The last gear of a 28 kg·cm servo: it takes 2.78 N·m at stall and hands it to the output shaft. Datum: the gearbox floor, on the output axis.

- Pinion: 11 teeth, module 0.5, 25°, shift +0.3, at 11 mm, teeth from 3.6 to 10.0.
- Lower ball bearing, 6 × 12 × 3, from 1.7 to 4.7. Its inner ring stands still on a fixed boss; its outer ring turns with the gear.
- Steel shaft: a 12-tooth stub, 8.0 mm over its tips and 6.9 at its roots, from 5.0 to 8.9. Its teeth are 0.8 wide at the tips, with straight flanks at 15° to their centrelines. Above that is a collar 9 mm across and 0.75 thick.
- Wheels turn close by, one below with its top at 1.35 and one above from 10.0. The case wall is 8.8 mm from the axis.

Weight matters. 20,000 a year, running in grease.

With 33 teeth the last stage is 3:1, and the tips reach 8.6 mm, 0.2 mm from the wall. The tooth force is 2.78 / 0.00825 = 337 N, so the gear uses nearly all its height: 7.6 mm, from 2.0 to 9.6, of which 6.0 mm meets the pinion.

The bearing goes inside the gear, which saves its height. Its recess is 2.7 mm deep and 11.99 mm across, a light press on the outer ring. An undercut 10.4 mm wide keeps the floor off the fixed inner ring. Between recess and tooth roots 1.5 mm of metal remains.

Above it 3.9 mm of solid web is broached for the shaft's stub, 0.02 mm tight across the tips. A shallow seat on top takes the collar.

7075-T6 keeps the gear light. It is turned, broached, hobbed and hard-anodised. I estimate 420 MPa at the tooth roots at stall, to be tested.

The model, in CadQuery:

```python
"""Output gear. The lower bearing lies in its recess, and the shaft's collar in the seat on top.

z = 0 is the gear's underside, 2.0 mm above the gearbox floor.
"""

import math
import cadquery as cq

LEAD_IN = 0.3
WHEEL_THINNING = 0.06  # the wheels are hobbed thin for their hard coat, their press fits and the moulded centres
GEAR_TEETH, MODULE, ANGLE, SHIFT = 33, 0.5, 25, -0.3
SPLINE_TEETH, SPLINE_D, SPLINE_LAND, SPLINE_FLANK = 12, 8, 0.8, 15  # between the output shaft and its gear

PITCH_R = GEAR_TEETH * MODULE / 2
TIP_R = PITCH_R + (1 + SHIFT) * MODULE
ROOT_R = TIP_R - 2.25 * MODULE
BASE_R = PITCH_R * math.cos(math.radians(ANGLE))

OUTPUT_GEAR_T = 7.6
STUB_PILOT, STUB_PRESS = 7, 0.02
FLANK_PRESS, GEAR_EDGE = 0.005, 0.1
BEARING_D = 12  # two MR126, open, one in this gear and one higher on the shaft, static rating 295 N; a stall with the load on the servo's arm, 22.35 mm from the axis, puts 300 N on the upper one, the mesh 265 N on the lower
RECESS_D, RECESS_DEPTH, UNDERCUT_D, UNDERCUT_DEPTH = BEARING_D - 0.01, 2.7, 10.4, 0.3
COLLAR_SEAT_D = 9.6
COLLAR_SEAT_DEPTH = 0.7


def polar(r, angle):
    return r * math.cos(angle), r * math.sin(angle)


def half_tooth(r):
    """Half the angle that an involute tooth takes up at radius r."""
    alpha, here = math.radians(ANGLE), math.acos(min(BASE_R / r, 1))
    thickness = MODULE * (math.pi / 2 + 2 * SHIFT * math.tan(alpha)) - WHEEL_THINNING
    return thickness / (2 * PITCH_R) + math.tan(alpha) - alpha - math.tan(here) + here


def teeth():
    """The gear's outline with a tooth on +x; the teeth run a little past the blank, which gives them their tips."""
    low, high = max(ROOT_R, BASE_R), TIP_R + 0.1 * MODULE
    radii = [low + (high - low) * f for f in (0, 0.08, 0.25, 0.5, 0.75, 1)]
    foot, pitch = half_tooth(low), 2 * math.pi / GEAR_TEETH
    outline = cq.Workplane("XY").moveTo(*polar(ROOT_R, -foot))
    for k in range(GEAR_TEETH):
        mid = k * pitch
        right, left = ([polar(r, mid + side * half_tooth(r)) for r in radii] for side in (-1, 1))
        outline = (
            outline.lineTo(*right[0])
            .spline(right[1:], includeCurrent=True)
            .lineTo(*left[-1])
            .spline(left[-2::-1], includeCurrent=True)
            .lineTo(*polar(ROOT_R, mid + foot))
            .threePointArc(polar(ROOT_R, mid + pitch / 2), polar(ROOT_R, mid + pitch - foot))
        )
    return outline.close()


def all_round(flank, count):
    """Corners of a toothed outline, from one flank's (radius, half angle) going outward."""
    one = [(r, -a) for r, a in flank] + flank[::-1]
    return [polar(r, a + 2 * math.pi * k / count) for k in range(count) for r, a in one]


def spline(inner_d, outer_d, play=0.0):
    """A straight-sided spline between two diameters, with play on each flank."""
    slant = math.tan(math.radians(SPLINE_FLANK))
    return all_round([(d / 2, (SPLINE_LAND + (SPLINE_D - d) * slant + 2 * play) / d) for d in (inner_d, outer_d)], SPLINE_TEETH)


def socket(height):
    """The broached hole that grips the shaft's stub; its floors are round, like the stub's tips."""
    corners = spline(STUB_PILOT, SPLINE_D + GEAR_EDGE, -FLANK_PRESS)
    tips = cq.Workplane("XY").circle((SPLINE_D - STUB_PRESS) / 2).extrude(height)
    return cq.Workplane("XY").polyline(corners).close().extrude(height).intersect(tips)


r, top, seat, pilot, e = TIP_R, OUTPUT_GEAR_T, RECESS_D / 2, STUB_PILOT / 2, GEAR_EDGE
relief, collar, floor = RECESS_DEPTH + UNDERCUT_DEPTH, COLLAR_SEAT_D / 2, OUTPUT_GEAR_T - COLLAR_SEAT_DEPTH
blank = [(seat + LEAD_IN, 0), (r - LEAD_IN, 0), (r, LEAD_IN), (r, top - e), (r - e, top),
         (collar + LEAD_IN, top), (collar, top - LEAD_IN), (collar, floor), (pilot, floor), (pilot, relief),
         (UNDERCUT_D / 2, relief), (UNDERCUT_D / 2, RECESS_DEPTH), (seat, RECESS_DEPTH), (seat, LEAD_IN)]

# A turned blank, hobbed, and broached for a stub.
result = (
    cq.Workplane("XZ")
    .polyline(blank)
    .close()
    .revolve(360, (0, 0, 0), (0, 1, 0))
    .intersect(teeth().extrude(top))
    .cut(socket(top))
)
```
